- Job: turn a belt pulley's rotation into the slow travel of a syringe pump's pusher.
- Datum: right face of a 626 ball bearing (bore 6 mm, 6 mm wide), which takes the thrust; x right.
- Left of the bearing: a 2.5 mm spacer, then a 6 mm bore pulley to x −23.5, its M3 set screw at −20.5. A cover stands at −28.
- Right end: 6 mm bush, x 159 to 167; its hole ends at 168. Syringe flanges hang over the 6 mm before it, so no thread there.
- A half nut, cut to match, works from x 7.1 to 143.9. Springs close it sideways, and thrust must not open it. The pusher's hole is 9 mm.
- Input: 15,360 steps a turn, at most 150 rpm. Output: steps below 0.089 µm, 143 mm/min, no back-driving.
- Stall: 264 N mm and 375 N.
- Open to spills and ethanol; 1,500 a year.

The lead comes first. Speed needs at least 143 / 150 = 0.95 mm, and the step allows at most 0.089 µm x 15,360 = 1.37 mm. I take 24 turns an inch, 1.058 mm. At 7.94 mm across, the thread's slope is about 0.05, well under a friction of about 0.15, so it holds without power.

The thread is a buttress. Its square flank drives, so thrust doesn't wedge the half nut open. The other flank opens at 45° near the crest and leads the nut in.

It is turned from 303 stainless, which stands the wiping and cuts cleanly. The shoulder bears on the bearing's inner ring, with an undercut so that it seats square. The bearing's seat is 6.003 mm; the other journals are 5.94 mm, to slip into pulley and bush. A milled flat takes the set screw.

A 6 mm groove by the shoulder lets the threading tool run out. Stall thrust there gives 375 / 28.3 = 13 MPa. The tail ends 1 mm short of its hole, so only the bearing locates the screw lengthwise.

CAD program (build123d, mm):

```python
"""Lead screw. z = 0 at the shoulder that bears on the ball bearing; z is the brief's x, and points right."""

from math import ceil
from build123d import *

LEFT = -81
RIGHT = 76
SCREW_D = 7.94
LEAD = 25.4 / 24
GROOVE, ROOT_D, CREST = 0.5, 6.2, 0.2  # a buttress thread: the square flank drives, the 45 degree flank leads the half nut in
BEARING_W = 6
BEARING_IN = 2
BEARING_GRIP = 0.003
JOURNAL = 6
DRIVE_END = 24
TAIL_L = 8
BARE = 6
SCREW_X, TAIL_END = LEFT - BEARING_IN, BARE + TAIL_L
SCREW_L = RIGHT - BARE - SCREW_X
LAND, RUN_OUT, RUN_OUT_D, FLAT, FLAT_L, UNDERCUT_D = 3, 2.5, 6, 0.5, 8, 5.7
THREAD_TAPER = 1.5  # each end of the thread is chamfered to below its root
THREAD_AT = LAND + 0.6  # the middle of the groove's floor where it starts
MIN = Align.MIN
MID = Align.CENTER
UP = (MID, MID, MIN)


def turned(*profile):
    """A round body about z, from its (radius, z) outline."""
    with BuildPart() as body:
        with BuildSketch(Plane.XZ):
            Polygon(*profile, align=None)
        revolve(axis=Axis.Z)
    return body.part


def helical_groove(root, crest, width, land, start, end):
    """A right-hand buttress groove about z between two diameters, turn by turn; its floor has that width, and it leaves that land on the crest."""
    way, foot, top = (1 if crest > root else -1), width / 2, LEAD - land - width / 2
    section = [(crest / 2 + way * r, way * z) for r, z in ((foot - top, foot), (0.02, top + 0.02), (0.2, top + 0.02), (0.2, -foot))]
    with BuildPart() as turn:
        with BuildSketch(Plane.XZ):
            Polygon((root / 2, -way * foot), (root / 2, way * foot), *section, align=None)
        sweep(path=Edge.make_helix(LEAD, LEAD, root / 2), is_frenet=True)
    return [Pos(Z=start + k * LEAD) * turn.part for k in range(ceil((end - start) / LEAD) + 1)]


def make_ring(bore, outside, length, edge=0):
    with BuildPart() as ring:
        Cylinder(outside / 2, length, align=UP)
        if edge:
            chamfer(ring.edges().filter_by(GeomType.CIRCLE), edge)
        Cylinder(bore / 2, length, align=UP, mode=Mode.SUBTRACT)
    return ring.part


def screw_ends():
    """The outline of each journal, from its end inward: a slip fit for pulley and bush, j5 for the ball bearing."""
    seat, slip, r, end = (JOURNAL + BEARING_GRIP) / 2, (JOURNAL - 0.06) / 2, SCREW_D / 2, SCREW_L + TAIL_END
    return ([(slip - 0.4, -DRIVE_END), (slip, 0.4 - DRIVE_END), (slip, -BEARING_W - 1), (seat, -BEARING_W), (seat, 0), (r, 0)],
            [(slip - 0.4, end), (slip, end - 0.4), (slip, SCREW_L), (r, SCREW_L - THREAD_TAPER)])


driven, tail = screw_ends()
run_out = [(SCREW_D / 2, LAND), (RUN_OUT_D / 2, LAND), (RUN_OUT_D / 2, LAND + RUN_OUT), (SCREW_D / 2, LAND + RUN_OUT + THREAD_TAPER)]
groove = helical_groove(ROOT_D, SCREW_D, GROOVE, CREST, THREAD_AT, SCREW_L)
with BuildPart() as screw:
    add(turned((0, -DRIVE_END), *driven, *run_out, *tail[::-1], (0, SCREW_L + TAIL_END)))
    add(Pos(Z=-GROOVE) * make_ring(UNDERCUT_D, SCREW_D, GROOVE), mode=Mode.SUBTRACT)
    with Locations((JOURNAL / 2 - FLAT, 0, -DRIVE_END)):
        Box(JOURNAL, JOURNAL, FLAT_L, align=(MIN, MID, MIN), mode=Mode.SUBTRACT)
    add(groove, mode=Mode.SUBTRACT)

result = screw.part
```
